This is the lid of a sealed servo's gear case (IP54, 4,000 a year), measured from its joint face, z up, x from the middle of the 40×20 mm, R1.3 body. Its 38.2×18.2 spigot, 1.4 high with a 0.5 mm cord ring, enters below, four M2 screws on 35.2×15.2 reach z 5.4, and the lid rests at z 4.3 on a panel open 41×20.5, with 4 mm fixings on 48×10, taking 2.99 N·m. Within 0.02 mm it locates a 10 mm bearing at x −10, z 11.3–13.8, loaded to 390 N, and pins of 2 mm at x 1 to z 13.3 and 1.5 mm at x 10 to z 12.7; it clears gears of 17.6 at x −10 to z 8.2, 14.8 at x 1 to z 11 (5.3 to z 11.2) and 15 at x 10 to z 3.5 (10 to z 8.2, 4.7 to z 11.2), and seals a 0.7 mm O-ring in a 5.1 mm shaft groove at z 14.15–14.95.

Three seats must agree within 0.02 mm, so I mill the lid from 6061-T6 and cut them all in one set-up with the inside. They are plugged for anodising.

- **Gear room:** 18 mm wide, it clears the largest gear by 0.2 mm a side and leaves 1 mm walls.
- **Seats:** the bearing slides in a 10.005 mm seat with 0.1 mm of end play, and a relief above frees its inner ring. The pins enter blind seats with 0.1 mm to spare.
- **Shaft seal:** a raised boss makes room for a 6.25 mm bore, which squeezes the O-ring by 18%. A 30° lead-in lets the ring enter.
- **Tabs:** 2.5 mm thick and 55.2 mm over both, with open 4.4 mm holes. The torque puts about 2,990 / (4 × 24.5) = 30.5 N on each fixing.
- **Joint:** the socket is 1.5 mm deep, so the lid closes on its rim. The screws then hold in about 3.9 mm of thread.

CAD program (FreeCAD, mm):

```python
"""Top cover."""

import math
import FreeCAD as App
import Part
from FreeCAD import Vector

CASE_L, CASE_W, CASE_R = 40, 20, 1.3
LIP_L, LIP_W, LIP_R = 38.2, 18.2, 1.2  # the body's spigot, which enters the lid's socket
LIP_PLAY, LIP_END_PLAY = 0.06, 0.1  # a side and on top, so that the joint closes on its rim alone
REBATE_W = 0.58
REBATE_H = 0.4
SCREW_PITCH_X, SCREW_PITCH_Y = 35.2, 15.2
SCREW_D = 2
SCREW_PLACES = [(i * SCREW_PITCH_X / 2, j * SCREW_PITCH_Y / 2) for i in (-1, 1) for j in (-1, 1)]
LEAD_IN, LEAD_ANGLE = 0.3, 30  # lead-ins are at 45 degrees, or at this angle where the shaft's seal passes
LEAD_FLARE = LEAD_IN * math.tan(math.radians(LEAD_ANGLE))
OUTPUT_X = -10
CENTRE_X = OUTPUT_X + 11
FAR_X = CENTRE_X + 9
SHOULDER_Z, PLATEAU_Z, BOSS_Z = 11.6, 14, 15
EDGE_CHAMFER = 0.6
PLATEAU_X0, PLATEAU_X1, PLATEAU_W = -18.8, 18, 17.4
SLOPE_X, SLOPE_ANGLE = 3.7, 3
LABEL_X0, LABEL_X1, LABEL_W, LABEL_DEPTH, LABEL_R = 5, 16.5, 14.6, 0.3, 0.8
BOSS_D, BOSS_CHAMFER, SHAFT_HOLE_D = 12.4, 0.7, 6.25
TAB_SPAN, TAB_W, TAB_Z, TAB_T, TAB_R, TAB_ROOT_R, TAB_CHAMFER = 55.2, 18.5, 4.3, 2.5, 0.6, 1.1, 0.4
TAB_PLAIN, TAB_RUN_OUT = 2.1, 1  # the tab's chamfer runs out in a cone this far from the wall, and this far beside the tab
MOUNT_PITCH_X, MOUNT_PITCH_Y, MOUNT_D, MOUNT_SLOT = 48, 10, 4.4, 2.6  # standard servo mounting, 48 x 10
GEAR_ROOM_R, GEAR_ROOM_Z = 9, 8.6
UPPER_ROOM_R, UPPER_ROOM_X1, CEILING_Z = 7.8, 8.5, 11.3
THREAD_Z, CORE_Z, CORE_D = 6.1, 7.2, 1.6  # M2 for the case screws
RELIEF_D, RELIEF_H = 8.6, 0.1  # frees the bearing's inner ring
DECK_Z = 1.4
RECESS_Z = 0.4
TOWER_Z = 5.8
CENTRE_PIN_D, FAR_PIN_D = 2, 1.5
CENTRE_PIN_Z, CENTRE_PIN_L, FAR_PIN_Z, FAR_PIN_L = -2.5, 15.8, 2.9, 9.8  # the greatest lengths, h13
PIN_END_PLAY = 0.1  # each pin is shut in between two blind seats
DECK_PINS = [(CENTRE_X, CENTRE_PIN_D, CENTRE_PIN_Z, RECESS_Z), (FAR_X, FAR_PIN_D, FAR_PIN_Z, TOWER_Z)]  # x, diameter, floor and mouth of each pin's lower seat, in the body below
COVER_PINS = [(x, d, floor + length + PIN_END_PLAY) for (x, d, floor, _), length in zip(DECK_PINS, (CENTRE_PIN_L, FAR_PIN_L))]  # x, diameter, floor
BEARING_D = 10
BEARING_W = 2.5
UPPER_SEAT_D = BEARING_D + 0.005
SHAFT_END_PLAY = 0.1


def upright_edges(shape):
    return [e for e in shape.Edges if e.BoundBox.ZLength > 0.1]


def top_edges(shape, z):
    return [e for e in shape.Edges if abs(e.CenterOfMass.z - z) < 0.01]


def lip(height, grow=0):
    length = LIP_L + 2 * grow
    return panel(-length / 2, length / 2, LIP_W + 2 * grow, LIP_R + grow, 0, height)


def stadium(x0, x1, r, height):
    a, b = Vector(x0, -r, 0), Vector(x1, -r, 0)
    c, d = Vector(x1, r, 0), Vector(x0, r, 0)
    outline = Part.Wire([
        Part.LineSegment(a, b).toShape(),
        Part.Arc(b, Vector(x1 + r, 0, 0), c).toShape(),
        Part.LineSegment(c, d).toShape(),
        Part.Arc(d, Vector(x0 - r, 0, 0), a).toShape(),
    ])
    return Part.Face(outline).extrude(Vector(0, 0, height))


def panel(x0, x1, width, r, z, height):
    box = Part.makeBox(x1 - x0, width, height, Vector(x0, -width / 2, z))
    return box.makeFillet(r, upright_edges(box))


def case_block(z, height):
    return panel(-CASE_L / 2, CASE_L / 2, CASE_W, CASE_R, z, height)


def tab_block():
    """Both tabs with their open holes, blended into the case's outline."""
    block = case_block(TAB_Z, TAB_T)
    block = block.fuse(Part.makeBox(TAB_SPAN, TAB_W, TAB_T, Vector(-TAB_SPAN / 2, -TAB_W / 2, TAB_Z))).removeSplitter()
    roots = [e for e in upright_edges(block)
             if abs(abs(e.CenterOfMass.y) - TAB_W / 2) < 0.01 and abs(e.CenterOfMass.x) < CASE_L / 2]
    block = block.makeFillet(TAB_ROOT_R, roots)
    for y in (-MOUNT_PITCH_Y / 2, MOUNT_PITCH_Y / 2):
        hole = Part.makeCylinder(MOUNT_D / 2, TAB_T, Vector(MOUNT_PITCH_X / 2, y, TAB_Z))
        slot = Part.makeBox(TAB_SPAN - MOUNT_PITCH_X, MOUNT_SLOT, TAB_T, Vector(MOUNT_PITCH_X / 2, y - MOUNT_SLOT / 2, TAB_Z))
        for tool in (hole, slot):
            block = block.cut(tool)
            block = block.cut(tool.rotated(Vector(0, 0, 0), Vector(0, 0, 1), 180))
    block = block.removeSplitter()
    ends = [e for e in upright_edges(block) if abs(e.CenterOfMass.x) > TAB_SPAN / 2 - 0.01]
    return block.makeFillet(TAB_R, ends)


def slope_z(x):
    """Height of the plateau, which falls toward the far end."""
    return PLATEAU_Z - max(x - SLOPE_X, 0) * math.tan(math.radians(SLOPE_ANGLE))


def above_slope(depth):
    """All that lies above the plateau, sunk by depth."""
    points = [(x, slope_z(x) - depth) for x in (SLOPE_X, CASE_L / 2)] + [(CASE_L / 2, BOSS_Z), (SLOPE_X, BOSS_Z)]
    outline = Part.makePolygon([Vector(x, -CASE_W, z) for x, z in points + points[:1]])
    return Part.Face(outline).extrude(Vector(0, 2 * CASE_W, 0))


# tabs
block = tab_block()
tabs = block.makeChamfer(TAB_CHAMFER, top_edges(block, TAB_Z + TAB_T))
plain_l = CASE_L + 2 * TAB_PLAIN
plain = block.common(Part.makeBox(plain_l, 2 * CASE_W, TAB_T, Vector(-plain_l / 2, -CASE_W, TAB_Z)))
for x in (-MOUNT_PITCH_X / 2, MOUNT_PITCH_X / 2):
    for y in (-MOUNT_PITCH_Y / 2, MOUNT_PITCH_Y / 2):
        plain = plain.cut(Part.makeCylinder(MOUNT_D / 2 + 2 * TAB_CHAMFER, TAB_T, Vector(x, y, TAB_Z)))
tabs = tabs.fuse(plain).removeSplitter()
for x in (-plain_l / 2, plain_l / 2):
    for y in (-TAB_W / 2 - TAB_RUN_OUT, TAB_W / 2 + TAB_RUN_OUT):
        tip = Vector(x, y, TAB_Z + TAB_T - TAB_CHAMFER - TAB_RUN_OUT + 0.01)
        tabs = tabs.cut(Part.makeCone(0, TAB_PLAIN, TAB_PLAIN, tip))

# plateau
plateau = panel(PLATEAU_X0, PLATEAU_X1, PLATEAU_W, CASE_R, SHOULDER_Z, PLATEAU_Z - SHOULDER_Z)
plateau = plateau.cut(above_slope(0)).removeSplitter()
plateau = plateau.makeChamfer(EDGE_CHAMFER, [
    e for e in plateau.Edges
    if e.BoundBox.ZMin > SHOULDER_Z + 0.1 and abs(e.CenterOfMass.x - SLOPE_X) > 0.01
])

# label
label = panel(LABEL_X0, LABEL_X1, LABEL_W, LABEL_R, SHOULDER_Z, BOSS_Z - SHOULDER_Z)
label = label.common(above_slope(LABEL_DEPTH))

# cover
boss = Part.makeCylinder(BOSS_D / 2, BOSS_Z - PLATEAU_Z, Vector(OUTPUT_X, 0, PLATEAU_Z))
boss = boss.makeChamfer(BOSS_CHAMFER, top_edges(boss, BOSS_Z))
cover = case_block(0, SHOULDER_Z)
cover = cover.makeChamfer(EDGE_CHAMFER, top_edges(cover, SHOULDER_Z))
cover = cover.fuse(tabs).fuse(plateau).removeSplitter()
cover = cover.cut(label).fuse(boss).removeSplitter()

# rebate for the case ring, socket for the body's spigot, room for the gears
cuts = [
    lip(REBATE_H, grow=REBATE_W),
    lip(DECK_Z + LIP_END_PLAY, grow=LIP_PLAY),
    stadium(OUTPUT_X, FAR_X, GEAR_ROOM_R, GEAR_ROOM_Z),
    stadium(OUTPUT_X, UPPER_ROOM_X1, UPPER_ROOM_R, CEILING_Z),
]
# bearing seat, the bore in which the shaft's seal runs, and the pins' seats, each with its lead-in
seat = Vector(OUTPUT_X, 0, CEILING_Z)
cuts.append(Part.makeCone(UPPER_SEAT_D / 2 + LEAD_IN, UPPER_SEAT_D / 2, LEAD_IN, seat))
for d, h in ((UPPER_SEAT_D, SHAFT_END_PLAY), (RELIEF_D, SHAFT_END_PLAY + RELIEF_H), (SHAFT_HOLE_D, BOSS_Z)):
    cuts.append(Part.makeCylinder(d / 2, BEARING_W + h, seat))
bore = Vector(OUTPUT_X, 0, CEILING_Z + BEARING_W + SHAFT_END_PLAY + RELIEF_H)
cuts.append(Part.makeCone(SHAFT_HOLE_D / 2 + LEAD_FLARE, SHAFT_HOLE_D / 2, LEAD_IN, bore))
for x, d, floor in COVER_PINS:
    cuts.append(Part.makeCylinder(d / 2, floor - CEILING_Z, Vector(x, 0, CEILING_Z)))
    cuts.append(Part.makeCone(d / 2 + LEAD_IN, d / 2, LEAD_IN, Vector(x, 0, CEILING_Z)))
for x, y in SCREW_PLACES:
    cuts.append(Part.makeCylinder(SCREW_D / 2, THREAD_Z, Vector(x, y, 0)))
    cuts.append(Part.makeCylinder(CORE_D / 2, CORE_Z, Vector(x, y, 0)))
for tool in cuts:
    cover = cover.cut(tool)

result = cover.removeSplitter()
Part.show(result)
```
